The shoulder motor of our robot pokes out of its barrel, and something has to cover it. Take the seat for the cover as datum: a flat ring, 5 mm below the barrel's end face, in a round recess of Ø211. The barrel's mouth inside it is Ø176. Four M4 threads lie on Ø195, at 45° to the vertical.

The motor's encoder stands 36 mm out beyond the seat. It is round, Ø78, and on the barrel's axis. Nothing may touch it, even if somebody leans on the cover.

The cover carries no other load. It faces weld spatter and dust, shows on the finished arm, and comes off whenever a dealer changes the motor. Yearly need: 300.

Everything here is round about one axis, so a spun cap fits, and a spinning former is modest tooling for 300 a year. I use 1.5 mm aluminium 5052-H32, which forms well, and paint it black.

Inside, the cap is 42 mm deep, which leaves 6 mm in front of the encoder. The end is a flat drum of Ø88, 5 mm clear of the encoder all round. From there the wall widens in steps to the brim. The steps and bends stiffen the thin sheet against a leaning hand.

The flat brim starts at Ø178, just outside the barrel's mouth, and ends at Ø210, which leaves 0.5 mm all round in the recess. Four 4.5 mm holes on Ø195 are drilled in a jig.

The model, in FreeCAD:

```python
"""Shoulder cap. z = 0 is the inside of its closed end, and z runs toward the barrel: the brim meets the seat at z = 42."""

import math
import FreeCAD as App
import Part
from FreeCAD import Vector

Y, Z = Vector(0, 1, 0), Vector(0, 0, 1)

CLEARANCE = {3: 3.4, 4: 4.5, 5: 5.5, 6: 6.6, 8: 9, 10: 11, 12: 13.5, 16: 18}  # ISO 273


def polar(r, angle):
    return r * math.cos(math.radians(angle)), r * math.sin(math.radians(angle))


def circle(pcd, count, start=0):
    return [polar(pcd / 2, start + 360 * k / count) for k in range(count)]


def outline(points):
    """A face through (r, z) points; a third number rounds that corner."""
    arcs, ends = [], []
    for before, (r, z, size), after in zip([points[-1], *points], points, [*points[1:], points[0]]):
        here = Vector(r, 0, z)
        if not size:
            arcs.append(None)
            ends.append((here, here))
            continue
        a, b = ((Vector(p[0], 0, p[1]) - here).normalize() for p in (before, after))
        half = a.getAngle(b) / 2
        reach = size / math.tan(half)
        start, end = here + a * reach, here + b * reach
        middle = here + (a + b).normalize() * (size * (1 / math.sin(half) - 1))
        arcs.append(Part.Arc(start, middle, end).toShape())
        ends.append((start, end))
    edges = []
    for arc, p, q in zip(arcs, ends, [*ends[1:], ends[0]]):
        if arc:
            edges.append(arc)
        edges.append(Part.LineSegment(p[1], q[0]).toShape())
    return Part.Face(Part.Wire(edges))


SHOULDER_CAP_D = 210
CAP_T = 1.5
SHOULDER_CAP_SCREWS = circle(195, 4, 45)
SHOULDER_CAP_RISE = 42


def cap_line(d, drum, rise, brim):
    """The inside of a cap, from the middle of its drum to the edge of its brim; a third number is the radius of a bend, outward if positive."""
    return [(0, 0, 0), (drum / 2, 0, 7), (drum / 2 + 4, 17, -8), (brim / 2 - 10, rise - 12, 12), (brim / 2, rise, -4), (d / 2, rise, 0)]


line = cap_line(SHOULDER_CAP_D, 88, SHOULDER_CAP_RISE, 178)
holes = [
    Part.makeCylinder(CLEARANCE[4] / 2, CAP_T + 2, Vector(x, y, SHOULDER_CAP_RISE - CAP_T - 1))
    for x, y in SHOULDER_CAP_SCREWS
]

ways = [Y.cross(Vector(b[0] - a[0], 0, b[1] - a[1]).normalize()) for a, b in zip(line, line[1:])]
shifts = [(a + b) * (CAP_T / (1 + a.dot(b))) for a, b in zip([ways[0], *ways], [*ways, ways[-1]])]
inside = [(r, z, abs(bend)) for r, z, bend in line]
outside = [(r + s.x, z + s.z, abs(bend + CAP_T) if bend else 0) for (r, z, bend), s in zip(line, shifts)]

cap = outline(inside + outside[::-1]).revolve(Vector(0, 0, 0), Z, 360)
if cap.Volume < 0:
    cap.reverse()

result = cap.cut(holes)
Part.show(result)
```
